Job: a diagonal member in the moving deck of a six-legged platform, just above the place where two legs push on it.

Take the deck's centre as datum, x across and y along. One end meets the flat inner side of a lengthwise rail at x = -375, y = 25. The other meets the flat side of a crosswise rung at y = -350, x = -158.5. These points lie on the member's centre line, which stands 30° to the rail and 60° to the rung. The rung ends on a lengthwise beam, whose flat side is at x = -135. Rail and rung are 40 mm high, and the new member must be level with them. A plate for the legs' joints is welded beneath it.

In a hard stop it takes 8.8 kN vertically, 269 mm from the rail end. Lighter loads reverse all day. We build 120 a year, for indoor use.

Between the two points the centre line is 433 mm long. Taken as simply supported, the member sees 8.8 × 269 × 164 / 433 = 897 N m.

Square S235 tube of 40 × 40 mm keeps it level with its neighbours and gives the plate a flat seat. With a 4 mm wall the section modulus is about 5,950 mm³ and the stress 151 MPa. A 3 mm wall would give about 187 MPa. That is still under the yield of 235, but it leaves less for loads that reverse all day at welded joints.

Both ends are mitred on the saw: 60° from square at the rail and 30° at the rung. Each then lies flat on its neighbour and can be welded all round, save for 3 mm at mid height of one side, left open to let the hot air out. At the rung the tip stops 0.4 mm short of the beam, so the upright seam there takes in the beam as well. The tube has no holes. The same piece turned over serves the other side of the deck.

CAD program (FreeCAD, mm):

```python
"""Top long strut. It lies along X with the middle of its centre line at the origin, its rail end toward -X and its top toward +Z."""

import math
import FreeCAD as App
import Part
from FreeCAD import Vector

TUBE_DEPTH, TUBE_R = 40, 5
HEAVY_WALL = 4  # the heavier in the top's side rails, beams, rungs and struts, which carry the pads
RUNG = 40
RUNG_YS = (-370, 326, 464)
LONG_STRUT_Y = 25


def rounded_bar(length, width, depth, radius):
    """A bar along X, centred on the origin, with its long edges rounded."""
    bar = Part.makeBox(length, width, depth, Vector(-length / 2, -width / 2, -depth / 2))
    return bar.makeFillet(radius, [e for e in bar.Edges if e.BoundBox.XLength > length / 2])


heading = -60
mitres = (-60, 30)
length = (RUNG_YS[0] + RUNG / 2 - LONG_STRUT_Y) / math.sin(math.radians(heading))

start, end = (math.tan(math.radians(m)) * RUNG for m in mitres)
half = length / 2
stock = 2 * (half + 2 * RUNG)
outside = rounded_bar(stock, RUNG, TUBE_DEPTH, TUBE_R)
inside = rounded_bar(stock, RUNG - 2 * HEAVY_WALL, TUBE_DEPTH - 2 * HEAVY_WALL, TUBE_R - HEAVY_WALL)
tube = outside.cut(inside)

outline = Part.makePolygon([
    Vector(-half - start, -RUNG, -TUBE_DEPTH),
    Vector(half - end, -RUNG, -TUBE_DEPTH),
    Vector(half + end, RUNG, -TUBE_DEPTH),
    Vector(-half + start, RUNG, -TUBE_DEPTH),
    Vector(-half - start, -RUNG, -TUBE_DEPTH),
])
piece = tube.common(Part.Face(outline).extrude(Vector(0, 0, 2 * TUBE_DEPTH)))

result = piece
Part.show(result)
```
